The nut of a ball-screw cylinder has to carry a hollow rod, run straight in its housing and not turn. This piece joins the three. Datum: the axis and the face of the nut's flange.

- Nut: body 50 mm across and 56 mm long, with six M6 screws on a 65 mm circle at 0, 45, 135, 180, 225 and 315° that reach 10.5 mm in. Its oil hole lies 39.5 mm from the flange's face.
- Rod: M42 × 1.5 with 15 mm of thread and a 3 mm relief, then 45 mm outside.
- Housing: bore 82 mm. Four keyways 8.5 mm wide reach 45 mm from the axis, two on the side at 0° and two on the side at 180°, 8.5 mm to either side of the centre line.
- Switches outside sense a 45 × 5 × 2 mm magnet at 240° and at 300°.
- Thrust 14.6 kN, torque 44 N m, 600 mm/s.
- One M6 nipple at 90° must grease the nut and whatever stops rotation.
- Air inside the rod must escape.
- 72 are built each year.

The nut's seat and the running surface must be concentric, so both are turned in one chucking, in aluminium to keep the moving mass low. The body is 81 mm across and never touches the housing. It runs on two PTFE strips in grooves near its ends, 65 mm apart, which resist tilting.

The nut enters a 50 mm bore, 57 mm deep. The rod screws in behind it against a shoulder, with a 4 mm pilot. On 15 mm of thread, 14.6 kN gives about 15 MPa.

Between the strips, two pockets 50 × 8 mm hold plastic sliders for the keyways. They and the magnets' slots use the same length, so the guide is only 79 mm long.

A ring groove round the nut spreads grease from the one nipple. Two 2 mm holes take it on to the sliders. Two 4 mm vents let the rod's air out toward the unused keyways.

CAD program (CadQuery, mm):

```python
"""Nut guide."""

from math import cos, hypot, radians, sin
import cadquery as cq

EDGE = 0.5  # lead-in chamfer
METRIC = {3: (0.5, 2.5, 3.4, 6.5, 5.5, 2.5), 4: (0.7, 3.3, 4.5, 8, 7, 3), 5: (0.8, 4.2, 5.5, 10, 8.5, 4), 6: (1, 5, 6.6, 11, 10, 5), 8: (1.25, 6.8, 9, 14, 13, 6), 10: (1.5, 8.5, 11, 17, 16, 8), 12: (1.75, 10.2, 13.5, 20, 18, 10)}
PITCH, CORE = ({d: row[k] for d, row in METRIC.items()} for k in range(2))
NIPPLE_SEAT = 11
RUNOUT = 3  # pitches of drilled hole below a blind thread
KEYWAY_YS = (-8.5, 8.5)
NUT_D = 50
NUT_PCD = 65
NUT_HOLES = [(NUT_PCD / 2 * cos(radians(a)), NUT_PCD / 2 * sin(radians(a))) for a in (0, 45, 135, 180, 225, 315)]
GUIDE_D, GUIDE_L, GUIDE_BORE_L, GUIDE_PILOT_L, GUIDE_TAP, GUIDE_VENT, GUIDE_VENT_TURN = 81, 79, 57, 4, 12, 4, 12
STRIP_W = 9.7
STRIP_ZS = (2, 67)
STRIP_SEAT = 78.9
SLIDER_W = 8
SLIDER_L = 50
SLIDER_Z = GUIDE_L / 2
SLIDER_FLOOR = 34
SLIDER_T = 10.5
GALLERY_D = 53
GALLERY_W = 4
FEED_D = 2
FEED_L = 11
NIPPLE_FLOOR = 36
MAGNET_L = 45
MAGNET_SLOT = 6
MAGNET_FLOOR = 38
MAGNET_ANGLES = (240, 300)
ROD_D = 45
ROD_BORE = 35
ROD_THREAD = 42
GALLERY = (GALLERY_D, SLIDER_Z - GALLERY_W / 2, SLIDER_Z + GALLERY_W / 2)
STRIP_GROOVE = STRIP_W + 0.3
GUIDE_TURNED = ([(GUIDE_D, 0, 1), *[p for z in STRIP_ZS for p in ((GUIDE_D, z), (STRIP_SEAT, z), (STRIP_SEAT, z + STRIP_GROOVE), (GUIDE_D, z + STRIP_GROOVE))], (GUIDE_D, GUIDE_L, 1)],
                [(NUT_D, 0, EDGE), (NUT_D, GALLERY[1]), GALLERY[:2], GALLERY[::2], (NUT_D, GALLERY[2]), (NUT_D, GUIDE_BORE_L),
                 (ROD_THREAD, GUIDE_BORE_L), (ROD_THREAD, GUIDE_L - GUIDE_PILOT_L), (ROD_D, GUIDE_L - GUIDE_PILOT_L), (ROD_D, GUIDE_L, EDGE)])


def contour(outside, inside):
    """The corners (radius, height) of a turned section, with its chamfers."""
    ring = [(p[0] / 2, p[1], p[2] if len(p) > 2 else 0) for p in [*outside, *inside[::-1]]]
    points = []
    for before, (r, z, bevel), after in zip([ring[-1], *ring], ring, [*ring[1:], ring[0]]):
        for a, b, _ in (before, after) if bevel else (before,):
            part = bevel / hypot(a - r, b - z)
            points.append((r + (a - r) * part, z + (b - z) * part))
    return points


def turned(tool, angle):
    """The tool, turned about the axis of the guide."""
    return tool.rotate((0, 0, 0), (0, 0, 1), angle)


guide = cq.Workplane("XZ").polyline(contour(*GUIDE_TURNED)).close().revolve(360, (0, 0), (0, 1))
guide = (
    guide.faces("<Z").workplane(origin=(0, 0, 0))
    .pushPoints(NUT_HOLES)
    .cboreHole(CORE[6], 6, GUIDE_TAP, GUIDE_TAP + RUNOUT * PITCH[6])
)

slider_plane = cq.Workplane("YZ", origin=(SLIDER_FLOOR, KEYWAY_YS[0], SLIDER_Z))
slider = slider_plane.slot2D(SLIDER_L, SLIDER_W, 90).extrude(SLIDER_T)
feed = slider_plane.circle(FEED_D / 2).extrude(-FEED_L)
for a in (0, 180):
    guide = guide.cut(turned(slider, a)).cut(turned(feed, a))

# one nipple feeds the nut and both sliders
nipple_plane = cq.Workplane(cq.Plane((0, NIPPLE_FLOOR, SLIDER_Z), (1, 0, 0), (0, 1, 0)))
guide = guide.cut(nipple_plane.circle(NIPPLE_SEAT / 2).extrude(SLIDER_T))
guide = guide.cut(nipple_plane.circle(6 / 2).extrude(-(NIPPLE_FLOOR - NUT_D / 2)))

magnet = (
    cq.Workplane("YZ", origin=(MAGNET_FLOOR, 0, SLIDER_Z))
    .slot2D(MAGNET_L + MAGNET_SLOT, MAGNET_SLOT, 90)
    .extrude(SLIDER_T)
)
for a in MAGNET_ANGLES:
    guide = guide.cut(turned(magnet, a))

# the air in the rod escapes into the empty keyways
vent = cq.Workplane("YZ", origin=(ROD_BORE / 2, 0, GUIDE_BORE_L)).circle(GUIDE_VENT / 2).extrude(GUIDE_D / 2)
for a in (0, 180):
    guide = guide.cut(turned(vent, a + GUIDE_VENT_TURN))

result = guide
```
